This is one wall of a robot's torso frame, and the arm's drive hangs on it. Datum: the shoulder's axis, which crosses the wall squarely.

- Bearing housing on the axis: 50 mm spigot, four M4 screws on a 59 mm circle, two 4 mm dowels 29.5 mm in front and behind.
- Motor 56.25 mm below: four M4 on a 24 mm circle, two 4 mm pins 10 mm above and below its centre. Gears join the two, so this distance matters.
- Hip plate 406 mm below: M4 screws 35 mm in front and 68 behind. Top plate 30 mm above: M4 at 36 mm each way.
- Front panel on a plane 45 mm ahead: M4 at 45, 170 and 375 mm below. Back cover 60 mm behind: M4 at 118, 220 and 320 mm below.
- Load: 18 N m bending the wall outward.
- Keep it light.

Everything meets this wall at its edges or on its face, so a flat plate does the job without brackets. It is 8 mm thick so that M4 threads fit into the edges. I laser-cut it from 5052 aluminium, then mill and drill it.

Three windows of 62 x 72 mm save weight and leave posts 21.5 mm wide. If the posts took all 18 N m, they would see 18,000 / 459 = 39 MPa. The edge holes end about 8 mm short of the windows.

The gears need an exact centre distance, yet two pins in two tight holes would jam on the smallest error. So each pair gets one reamed hole and one slot, 4.6 x 4.04 mm, that points at it. All four are milled in one set-up, and the jig for the other holes locates on them.

The foot widens to 76 mm behind the axis to reach the rear hip screw.

The model, in CadQuery:

```python
"""Side plate. x runs to the robot's back, y up from the floor and z through the thickness; the shoulder's axis is at x = 0, y = 1220."""

import cadquery as cq

PITCH = {2: 0.4, 3: 0.5, 4: 0.7, 5: 0.8, 6: 1, 8: 1.25}
CLEAR = {2: 2.4, 3: 3.4, 4: 4.5, 5: 5.5, 6: 6.6, 8: 9}
PIN_SLOT = (0.6, 0.04)  # the slot for the second of two locating pins is so much longer and wider than the pin
HIP_Z, HIP_T = 806, 8
FRAME_T = 8
FRAME_FRONT = -45
FRAME_BACK = 60
FRAME_TOP = 1250
FRAME_FEET, FRAME_HEADS = (-35, 68), (-36, 36)
BULKHEAD_SCREWS = (845, 1050, 1175)
FORMERS = {"hip": 900, "waist": 1000, "chest": 1102}  # ribs bonded into the shells
SHOULDER_Z = 1220
SERVO_PCD = 24
SERVO_PIN, SERVO_PINS = (4, 4), (-10, 10)  # two locating pins stand out of the horn, and two out of the back: diameter, height; z
HOUSING_R = 25
HOUSING_PCD = 59
MODULE = 1.5
GEAR_TEETH = 45
PINION_TEETH = 30
GEAR_APART = MODULE * (GEAR_TEETH + PINION_TEETH) / 2
HOUSING_DOWEL = (4, 16)  # ISO 2338; two of them and the servo's pins fix the gears' centres


def tap_blind(body, plane, d, depth, points):
    """Blind tapped holes down the plane's normal, the drill going 3 pitches on."""
    return (
        body.copyWorkplane(plane)
        .pushPoints(points).hole(d, depth)
        .pushPoints(points).hole(d - PITCH[d], depth + 3 * PITCH[d])
    )


foot = HIP_Z + HIP_T
plate = (
    cq.Workplane("XY")
    .polyline([
        (FRAME_FRONT, foot), (76, foot), (76, foot + 25), (FRAME_BACK, foot + 60), (FRAME_BACK, 1120), (-FRAME_FRONT, 1180),
        (-FRAME_FRONT, FRAME_TOP), (FRAME_FRONT, FRAME_TOP),
    ])
    .close()
    .extrude(FRAME_T)
)
windows = (
    cq.Workplane("XY")
    .pushPoints([((FRAME_FRONT + FRAME_BACK) / 2, z) for z in (880, 970, 1060)])
    .rect(62, 72)
    .extrude(FRAME_T)
    .edges("|Z")
    .fillet(14)
)
plate = plate.cut(windows)

# The opening for the drive's housing, its screws and its dowels
plate = (
    plate.copyWorkplane(cq.Workplane("XY", origin=(0, SHOULDER_Z, FRAME_T)))
    .pushPoints([(0, 0)]).hole(2 * HOUSING_R + 0.3)
    .polarArray(HOUSING_PCD / 2, 45, 360, 4).hole(4)
    .pushPoints([(HOUSING_PCD / 2, 0)]).hole(HOUSING_DOWEL[0])
    .pushPoints([(-HOUSING_PCD / 2, 0)])
    .slot2D(HOUSING_DOWEL[0] + PIN_SLOT[0], HOUSING_DOWEL[0] + PIN_SLOT[1])
    .cutThruAll()
)

# The servo's screws and pins
plate = (
    plate.copyWorkplane(cq.Workplane("XY", origin=(0, SHOULDER_Z - GEAR_APART, FRAME_T)))
    .polarArray(SERVO_PCD / 2, 45, 360, 4).hole(CLEAR[4])
    .pushPoints([(0, -SERVO_PINS[0])]).hole(SERVO_PIN[0])
    .pushPoints([(0, -SERVO_PINS[1])])
    .slot2D(SERVO_PIN[0] + PIN_SLOT[0], SERVO_PIN[0] + PIN_SLOT[1], 90)
    .cutThruAll()
)

# Tapped holes in the plate's edges: feet, heads, front and back
plate = tap_blind(plate, cq.Workplane("XZ", origin=(0, foot, FRAME_T / 2)), 4, 11, [(x, 0) for x in FRAME_FEET])
plate = tap_blind(plate, cq.Workplane("ZX", origin=(0, FRAME_TOP, FRAME_T / 2)), 4, 11, [(0, x) for x in FRAME_HEADS])
plate = tap_blind(plate, cq.Workplane("ZY", origin=(FRAME_FRONT, 0, FRAME_T / 2)), 4, 11, [(0, z) for z in BULKHEAD_SCREWS])
plate = tap_blind(plate, cq.Workplane("YZ", origin=(FRAME_BACK, 0, FRAME_T / 2)), 4, 11, [(z, 0) for z in FORMERS.values()])

result = plate
```
